- Two of these a machine, 24 a year: removable roof sheets over the high-voltage room of an ion implanter.
- Each carries a lead lining against X-rays, bonded underneath: 3018 x 1035 mm, 4 thick, with rims folded down, 157 kg.
- Positions are from the sheet's middle.
- Left and right: side rails with inner faces at ±1510, tapped M6 at ±1525, level with the sheet's middle. Wall panels cover the rails from ±1541 outward.
- Front and back: a frame rail and a joist, each 60 mm wide, with centre lines at ±552.5. The next sheet, or a wall panel's flange, needs the other half of each.
- All four supports are level on top.
- Indoors and dry; nobody walks on it.

A roof sheet that mainly carries lead can stay flat if it is supported on all four sides. This one is 3076 x 1104 mm of 4 mm S235, laser cut and painted, with no folds.

- **Thickness:** sheet and lead weigh 107 + 157 = 264 kg, or 0.00076 N/mm². Across the 1045 mm between rail and joist, taken as a simply supported strip, that gives 39 MPa and about 11 mm of sag. A 3 mm sheet would sag about twice as far.
- **Long edges:** each stops 0.5 mm short of its support's centre line. That gives 29.5 mm of bearing and a 1 mm gap to a neighbouring sheet.
- **Short edges:** they lap the side rails by 28 mm and end 3 mm short of the wall panels.
- **Fixing:** one 6.6 mm hole at each end, for M6. The weight holds the sheet down, and two screws keep it from shifting.
- **Lifting:** sheet and lead go on and come off as one piece of 264 kg, and the two screw holes are not meant for lifting it. So four lugs of 8 mm S235, 60 long and 50 high with an 18 mm hole, are welded on top at ±900 mm left and right and ±300 mm front and back, ahead of paint and lead. Each takes 66 kg. The sheet hangs level on upright slings from a spreader frame, and the lead stays whole.

CAD program (OpenSCAD, mm):

```openscad
// Rear roof.

$fn = 96;

CLEAR_M6 = 6.6;
HALF = 1620;
LENGTH = 6400;
DEPTH = 50;
TUBE = 60;
FRAME_MID = DEPTH + TUBE / 2;
FRAME_IN = DEPTH + TUBE;
INSIDE = HALF - FRAME_IN;
TOP_SCREW = 15;
PARTITION_Y = 3005;
ROOF_T = 4;
ROOF_LAP = 28;
ROOF_SHEETS = 3;  // flat sheets over the rear room, with a joist under each seam
REAR_ROOF_W = (LENGTH - FRAME_MID - PARTITION_Y) / ROOF_SHEETS;
LUG_L = 60;  // lifting lugs, welded on top before paint and lead
LUG_T = 8;
LUG_H = 50;
LUG_HOLE = 18;
LUG_HOLE_Z = 30;
LUG_X = 900;
LUG_Y = 300;
eps = 0.01;

module lug() {
    difference() {
        translate([-LUG_L / 2, -LUG_T / 2, -eps])
            cube([LUG_L, LUG_T, LUG_H + eps]);
        translate([0, 0, LUG_HOLE_Z])
            rotate([90, 0, 0])
                cylinder(d = LUG_HOLE, h = LUG_T + 2 * eps, center = true);
    }
}

module roof(wide) {
    difference() {
        translate([-(INSIDE + ROOF_LAP), -(wide / 2 - 0.5), -ROOF_T])
            cube([2 * (INSIDE + ROOF_LAP), wide - 1, ROOF_T]);
        for (x = [-1, 1] * (INSIDE + TOP_SCREW))
            translate([x, 0, -ROOF_T - eps])
                cylinder(d = CLEAR_M6, h = ROOF_T + 2 * eps);
    }
    for (x = [-1, 1] * LUG_X)
        for (y = [-1, 1] * LUG_Y)
            translate([x, y, 0])
                lug();
}

roof(REAR_ROOF_W);
```
